We need the fork that carries a drone's camera between its tilt bearings and hangs from the roll motor's shaft.

Datum: the crossing of the roll and tilt axes, y aft.
- Each side: a motor can 54 mm across, from a shoulder at x = 54.5 out to 84, with a 32 mm nose in to 49.5. Two M3 threads in its side at 80.5, 60° above and below aft.
- Over each side motor's rear: a cover 73 mm across and 70 mm inside, from x = 73.5 outward, held by the same two screws. The looms run in under it.
- Behind: the roll shaft's metal hub, 25 mm across, from y = 81 to 90, to be bonded in. Its set screw, at 85.5, is turned from below. The roll motor's nose starts at y = 91.
- The camera's body is 97 mm wide and sweeps a radius of 61 mm as it tilts; its lens barrel stays ahead of the fork or below it.
- Two looms run from the roll shaft to the outer ends of the side motors. Their plugs, 9 by 4.2 mm, are fitted beforehand, and a loom must be replaceable.
- About 1 kg hangs here, at up to 6 g, in spray.
- One per drone, 60 a year.

A hollow fork is light, stiff and hides the looms. Sintering makes it in PA12 without tools, which suits 60 a year.

The arms' inner faces are 52 mm from the middle, 3.5 mm clear of the camera. The rear bar starts at y = 66, 5 mm beyond the camera's sweep. The section is 40 mm high with 1.8 mm walls. At each arm's end a 60 mm sleeve, bored 54.3 mm, takes a motor can against a 2.5 mm ledge.

A closed box couldn't take looms that already have plugs. So the top is cut away from y = 31 aft, at 15 mm height, and four bosses await a lid. A port of 12 by 5 mm through each arm's outer wall passes the plug on to the motor's rear.

The hub sits in a 30 mm boss, bored 25.3 mm, with a hole from below for its set screw. Two 8 mm holes in the floor drain it.

The 1.8 mm rear wall and the set screw's thin post alone would hold this boss too weakly for 6 g. 1 kg near the tilt axis, 89 mm ahead of the rear wall, then bends it with 59 N x 0.089 m = 5.2 N m. Even a sheet held all round on a 60 mm circle would see about 60 MPa at the boss, against some 48 MPa that sintered PA12 bears, and this wall is open at the top. So two ribs 4 mm thick, at x = 13.5 and -13.5, run from the rear wall to the bar's front wall. They rise from the floor to z = -6, where the looms pass over them, and beside the boss to z = 6, to grip its flanks. With the floor's thickness they are 14 mm high ahead of the boss, and the two alone would see 5200 N mm / (2 x 4 x 14² / 6 mm³) = 20 MPa. The floor between them has a 6 mm drain of its own, at y = 76.

The part in CadQuery (millimetres):

```python
"""Yoke."""

import math
import cadquery as cq

PILOT = {2.2: 1.7, 2.9: 2.3, 3.5: 2.8}  # for tapping screws in nylon
SIDES = (1, -1)


def polar(r, angle):
    return r * math.cos(math.radians(angle)), r * math.sin(math.radians(angle))


ROLL_Y = 91
TILT_X = 49.5
YOKE_H, YOKE_INNER_Y, SKIN = 40, 66, 1.8
PORT_R = 32.8
LOOM_PORT = (12, 5)
LOOM_BORE = 10.5
YOKE_LID_Y, YOKE_LID_Z, YOKE_LID_SCREWS = 31, 15, [(s * x, y) for s in SIDES for x, y in ((30, 83), (65.5, 50))]  # the yoke's top
CAN_D = 54
CAN_L = 34.5
CAN_SEAT = 5
NECK_D = 60
DRUM_Z = (24, 62)
STUB_L = 10
STUB_SCREW_Z = -5.5
CAN_SCREW_Z = 31
CAN_WAYS = [(0, *polar(1, a)) for a in (60, -60)]
SEAT_D = 25


def both_sides(half):
    return [*half, *((-x, y) for x, y in reversed(half))]


def motor_seat(body, s):
    """The sleeve that a gimbal motor slides into."""

    def disc(start, d, length):
        return cq.Workplane("YZ", origin=(s * (TILT_X + start), 0, 0)).circle(d / 2).extrude(s * length)

    body = (
        body.union(disc(CAN_SEAT - 2.5, NECK_D, CAN_L - CAN_SEAT + 2.5))
        .cut(disc(CAN_SEAT, CAN_D + 0.3, CAN_L + 10))
        .cut(disc(0, 32.6, CAN_SEAT))
    )
    for along in CAN_WAYS:
        plane = cq.Plane((s * (TILT_X + CAN_SCREW_Z), 0, 0), (1, 0, 0), along)
        body = body.cut(cq.Workplane(plane).circle(3.4 / 2).extrude(NECK_D / 2 + 1))
    return body


def loom_port(body, s):
    """From the link's hollow to the gap under that motor's cover."""
    port = (
        cq.Workplane("YZ", origin=(s * (TILT_X + DRUM_Z[0] - 2.5), PORT_R, 0))
        .box(LOOM_PORT[1], LOOM_PORT[0], 5)
        .edges("|X")
        .fillet(1)
    )
    return body.cut(port)


def stub_seat(body, reach):
    """The boss that a link's hub is bonded in, with the way for its set screw."""
    seat = cq.Workplane("XZ", origin=(0, ROLL_Y - 1, 0))
    screw = cq.Workplane("XY", origin=(0, ROLL_Y + STUB_SCREW_Z, 0))
    return (
        body.union(seat.circle((SEAT_D + 5) / 2).extrude(STUB_L + 0.5))
        .union(screw.circle(8 / 2).extrude(-reach))
        .cut(seat.circle((LOOM_BORE + 1) / 2).extrude(STUB_L + 1))
        .cut(seat.circle((SEAT_D + 0.3) / 2).extrude(STUB_L - 1))
        .cut(screw.circle(4.8 / 2).extrude(-(reach + 14)))
    )


def yoke_plan(inset):
    inner, outer, back, bar = TILT_X + CAN_SEAT - 2.5 + inset, TILT_X + DRUM_Z[0] - 1 - inset, ROLL_Y - 1 - inset, YOKE_INNER_Y + inset
    return both_sides([(inner, bar), (inner, 0), (outer, 0), (outer, back)])


def yoke_body(inset):
    return (
        cq.Workplane("XY", origin=(0, 0, inset - YOKE_H / 2))
        .polyline(yoke_plan(inset))
        .close()
        .extrude(YOKE_H - 2 * inset)
        .edges("|Z")
        .edges(">>Y[-2]")
        .fillet(8 + inset)
        .edges("|Z")
        .edges(">Y")
        .fillet(28 - inset)
        .edges()
        .filter(lambda e: e.BoundingBox().zlen < 1 and e.Center().y > 1)
        .fillet(5 - inset)
    )


YOKE_RIB_X, YOKE_RIB_T = 13.5, 4  # two ribs carry the roll hub's boss, as the rear wall alone is too weak
YOKE_RIB = [(YOKE_INNER_Y + 1, 1 - YOKE_H / 2), (YOKE_INNER_Y + 1, -6), (ROLL_Y - 11, -6), (ROLL_Y - 11, 6), (ROLL_Y - 2, 6), (ROLL_Y - 2, 1 - YOKE_H / 2)]  # y, z: low under the looms, high beside the boss; its ends lie within the walls


yoke = yoke_body(0).cut(yoke_body(SKIN))
yoke = yoke.cut(
    cq.Workplane("XY", origin=(0, YOKE_LID_Y + 50, YOKE_LID_Z))
    .rect(200, 100)
    .extrude(YOKE_H - YOKE_LID_Z)
)

posts = cq.Workplane("XY", origin=(0, 0, YOKE_LID_Z - 9)).pushPoints(YOKE_LID_SCREWS)
yoke = yoke.union(posts.circle(11 / 2).extrude(6)).cut(posts.circle(PILOT[2.2] / 2).extrude(6))

for s in SIDES:  # before the boss, whose bore trims them
    yoke = yoke.union(
        cq.Workplane("YZ", origin=(s * YOKE_RIB_X - YOKE_RIB_T / 2, 0, 0))
        .polyline(YOKE_RIB)
        .close()
        .extrude(YOKE_RIB_T)
        .edges("|X")
        .edges("<Z")
        .fillet(4)
    )

yoke = stub_seat(yoke, YOKE_H / 2)
for s in SIDES:
    yoke = motor_seat(yoke, s)
    yoke = loom_port(yoke, s)

# drains, the last between the ribs
floor = cq.Workplane("XY", origin=(0, 0, -YOKE_H / 2))
yoke = yoke.cut(floor.pushPoints([(s * 36, 78) for s in SIDES]).circle(8 / 2).extrude(3))
yoke = yoke.cut(floor.pushPoints([(0, 76)]).circle(6 / 2).extrude(3))

result = yoke
```
